Guests should see their food, so the doors of this robot's cabinet are transparent. This one closes the corner from the front panel to the middle of the right side; the same piece also serves the corner diagonally opposite. That makes 2,000 a year.

Sideways and fore-and-aft sizes are from the cabinet's centre, heights from the lowest tray. The front panel ends 143 to the right, with its face 214 ahead. The side's outer face lies 234 out, and the roof above has 55 mm corners. Another door meets this one at mid-side. The opening is 863 high.

Three bought hinges clamp 4 mm panes, keep 5 mm from panel to door, and have M4 screws 163 out, at heights of 99, 432 and 765. A handle has M4 feet 226 apart, midway 492 high, 16 ahead of mid-side. Two magnets of 1 kg hold the door shut from inside.

It opens 95 degrees by hand and is wiped daily.

The pane has to turn a corner and stay clear, and the hinges set its thickness at 4 mm. Acrylic sheet does both: I laser cut it flat with all its holes, then bend it hot round one corner. That takes a plain round former but no closed mould, and the cut edges come out clean. Cutting and bending leave stress in the acrylic, though, and a cleaner with alcohol would craze it from the edges and holes. So each pane is annealed after bending, for at least two hours at 80 °C with slow cooling, and must be wiped with mild soap and water only.

The bend has a 51 mm inside radius, so its outside follows the roof's 55 mm corner. The door starts 148 mm from the centre, 5 from the panel, and stops 1.5 mm short of mid-side, which leaves 3 mm to the next door. It is 858 high, with 3 mm free below and 2 above. The two corners of its free edge are rounded to 5 mm, because the open door holds the upper one out at the height of a child's face, where a square corner could cut.

Hinge holes are 5.2 mm for M4, which leaves room to set the door straight before tightening. The handle's holes are 5 mm and sit close to the free edge, where a pull has the longest lever against the magnets. The pane weighs about 0.272 x 0.858 x 0.004 m³ x 1,190 = 1.1 kg, a light load for three hinges.

The part in CadQuery (millimetres):

```python
"""Right door, in its place on the robot, which faces -y with its right side at -x. Heights are from the floor; the lowest tray's top lies at 285."""

import cadquery as cq

SIDES = (1, -1)  # the handle's upper and lower foot
COLUMN_T = 26
COLUMN_Y = 227
COLUMN_IN = COLUMN_Y - COLUMN_T / 2
PANE_T, CABINET_W, CABINET_R = 4, 468, 55
CABINET_Z = 288
CABINET_TOP = 1146
PANEL_W, DOOR_GAP, DOOR_MEET = 286, 5, 3
DOOR_CORNER_R = 5  # on the free edge, which swings out at the height of a child's face
HINGE_ZS = (384, 717, 1050)
HINGE_X = (PANEL_W + DOOR_GAP) / 2
HINGE_SCREW_X = 17.5
HANDLE_L = 226
HANDLE_Y = 16
HANDLE_Z = 777

hand = -1

x, y = hand * CABINET_W / 2, -COLUMN_IN  # the pane's outer faces
hinge_edge = hand * (PANEL_W / 2 + DOOR_GAP)
free_edge = -DOOR_MEET / 2
bend_x, bend_y = x - hand * CABINET_R, y + CABINET_R

# cut flat, bent hot, then annealed
pane = (
    cq.Workplane("XY", origin=(0, 0, CABINET_Z))
    .moveTo(hinge_edge, y)
    .lineTo(bend_x, y)
    .tangentArcPoint((x, bend_y), relative=False)
    .lineTo(x, free_edge)
    .lineTo(x - hand * PANE_T, free_edge)
    .lineTo(x - hand * PANE_T, bend_y)
    .tangentArcPoint((bend_x, y + PANE_T), relative=False)
    .lineTo(hinge_edge, y + PANE_T)
    .close()
    .extrude(CABINET_TOP - CABINET_Z)
    .faces(">Y")
    .edges("|X")
    .fillet(DOOR_CORNER_R)
)

hinge_holes = (
    cq.Workplane("XZ", origin=(0, y, 0))
    .pushPoints([(hand * (HINGE_X + HINGE_SCREW_X), z) for z in HINGE_ZS])
    .circle(5.2 / 2)
    .extrude(2 * PANE_T, both=True)
)
handle_holes = (
    cq.Workplane("YZ", origin=(x, 0, 0))
    .pushPoints([(-HANDLE_Y, HANDLE_Z + s * HANDLE_L / 2) for s in SIDES])
    .circle(5 / 2)
    .extrude(2 * PANE_T, both=True)
)

result = pane.cut(hinge_holes).cut(handle_holes)
```
